A cap closes the spout of a waste oil hose while the drainer is wheeled about. If someone turns on the air with the cap still on, it must hold 0.7 bar.

It screws on a steel tube end with an M20 x 1.5 male thread, 16 mm long, and a 15 mm bore. A rubber disc, 19 mm across and 6 mm thick, lies in the cap and seals on the tube's end; squeeze it by about 1 mm. A 3 mm cord ties the cap to the spout, and must let the cap turn without winding up.

People undo it with oily gloves and drop it on concrete. Oil may be at 80 °C. Yearly quantity: 3,000. Tooling has to stay cheap.

Acetal stands oil and knocks, and its threads run freely on steel. The cap is injection moulded. A thread formed in the mould would need an unscrewing core, so the core is plain, 18.4 mm with a little draft, and M20 x 1.5 is tapped afterwards.

The inside is 19 mm deep. With the disc squeezed from 6 to 5 mm, the spout enters 14 mm. At 0.7 bar the thrust on a 20 mm circle is only 22 N, so the length serves a straight start more than strength.

The body is 25 mm across. Two opposite ribs, 3 mm thick and standing 3 mm proud, give a glove something to turn.

On top, a 12 mm ball on an 8 mm neck holds the cord, with about 7 mm of neck free for its loop to turn. The core pin reaches up into the knob, so no thick lump is left to sink.

CAD program (CadQuery, mm):

```python
"""Spout cap. Tapped M20 x 1.5; the seal lies on its floor, z = 0."""

import cadquery as cq

CAP_D, CAP_L, CAP_RIB, KNOB_D, KNOB_AT, KNOB_NECK = 25, 22, 3, 12, 15, 8
M20 = (20, 1.5)
CAP_DEPTH, CAP_BORE, KNOB_CORE = 19, 18.4, 4.5


def turned(points):
    """A solid about z from the corners (diameter, z) of its half section."""
    return (
        cq.Workplane("XZ")
        .polyline([(d / 2, z) for d, z in points])
        .close()
        .revolve(360, (0, 0, 0), (0, 1, 0))
    )


CAP_CORE = [(0, KNOB_AT + 2), (KNOB_CORE - 0.4, KNOB_AT + 2), (KNOB_CORE, 0), (CAP_BORE, 0), (CAP_BORE + 0.35, -CAP_DEPTH)]
CAP_TAP = CAP_DEPTH - 2.5


def cap_outside():
    """Two ribs to turn it by; the tether's loop turns on the knob's neck."""
    ribs = (
        cq.Workplane("XY")
        .box(CAP_RIB, CAP_D + 2 * CAP_RIB, CAP_DEPTH - 4)
        .edges("|X")
        .fillet(CAP_RIB)
        .translate((0, 0, -CAP_DEPTH / 2))
    )
    neck = cq.Workplane("XY").circle(KNOB_NECK / 2).extrude(KNOB_AT)
    knob = cq.Workplane("XY", origin=(0, 0, KNOB_AT)).sphere(KNOB_D / 2)
    return (
        cq.Workplane("XY", origin=(0, 0, -CAP_DEPTH))
        .circle(CAP_D / 2)
        .extrude(CAP_L)
        .faces(">Z")
        .edges()
        .fillet(3)
        .union(ribs)
        .union(neck)
        .union(knob)
    )


tap = cq.Workplane("XY", origin=(0, 0, -CAP_DEPTH)).circle(M20[0] / 2).extrude(CAP_TAP)

result = cap_outside().cut(turned([*CAP_CORE, (0, -CAP_DEPTH)])).cut(tap)
```
